A trombone's hand slide has two fixed tubes, over which two outer tubes run. Design the fixed tube.

Zero is its rooted end.
- The first 25 mm are soldered into a socket of 14.65 mm bore.
- The outer tube has a 15.2 mm bore. Its open end stands at 28 mm with the slide shut and at 638 mm with it fully out. At least 40 mm must then still be covered.
- With the slide shut, the outer tube's bore ends at 691.5 mm. Don't reach it.
- The air bore is 13.9 mm.
- A film of water and oil seals the gap. The slide must run with hardly any drag, and goes on again after each cleaning.
- Constant wet rubbing, for years.
- 3,000 a year.

Seal and low drag pull against each other. I let only the last 100 mm, the stocking, run close to the outer tube, and relieve the rest.

The tube is 688 mm long, 3.5 mm short of the outer bore's end, and 50 mm stay covered at full stroke. I start from drawn nickel silver tube, 15 mm outside with a 13.9 mm bore, and grind it: 14.96 mm on the stocking, 14.6 mm behind. Grinding from one tube avoids a separate sleeve with a solder line in the rubbing zone.

Hard chrome, 0.02 mm thick, takes the wear. It brings the stocking to 15.0 mm, which leaves 0.1 mm a side for the film. The first 25 mm are masked and stay bare: solder doesn't wet chrome, and the plating would leave it only 0.005 mm a side in the socket, instead of 0.025 mm.

A 3 mm slope leads up to the stocking from behind. The free end tapers over 1.5 mm, so the outer tube slips on without scraping. Behind the stocking the wall is 0.35 mm, which keeps the long tube light.

CAD program (CadQuery, mm):

```python
"""Inner tube."""

import cadquery as cq

BORE, INNER, STOCKING, STOCKING_L = 13.9, 14.6, 14.96, 100  # before 0.02 of chrome, which leaves the stocking 0.1 a side
INNER_S = 115
INNER_END_S = 803

INNER_L = INNER_END_S - INNER_S

result = (
    cq.Workplane("XZ")
    .moveTo(BORE / 2, 0)
    .lineTo(INNER / 2, 0)
    .lineTo(INNER / 2, INNER_L - STOCKING_L - 3)
    .lineTo(STOCKING / 2, INNER_L - STOCKING_L)
    .lineTo(STOCKING / 2, INNER_L - 1.5)
    .lineTo((STOCKING - 0.6) / 2, INNER_L)
    .lineTo(BORE / 2, INNER_L)
    .close()
    .revolve(360, (0, 0, 0), (0, 1, 0))
)
```
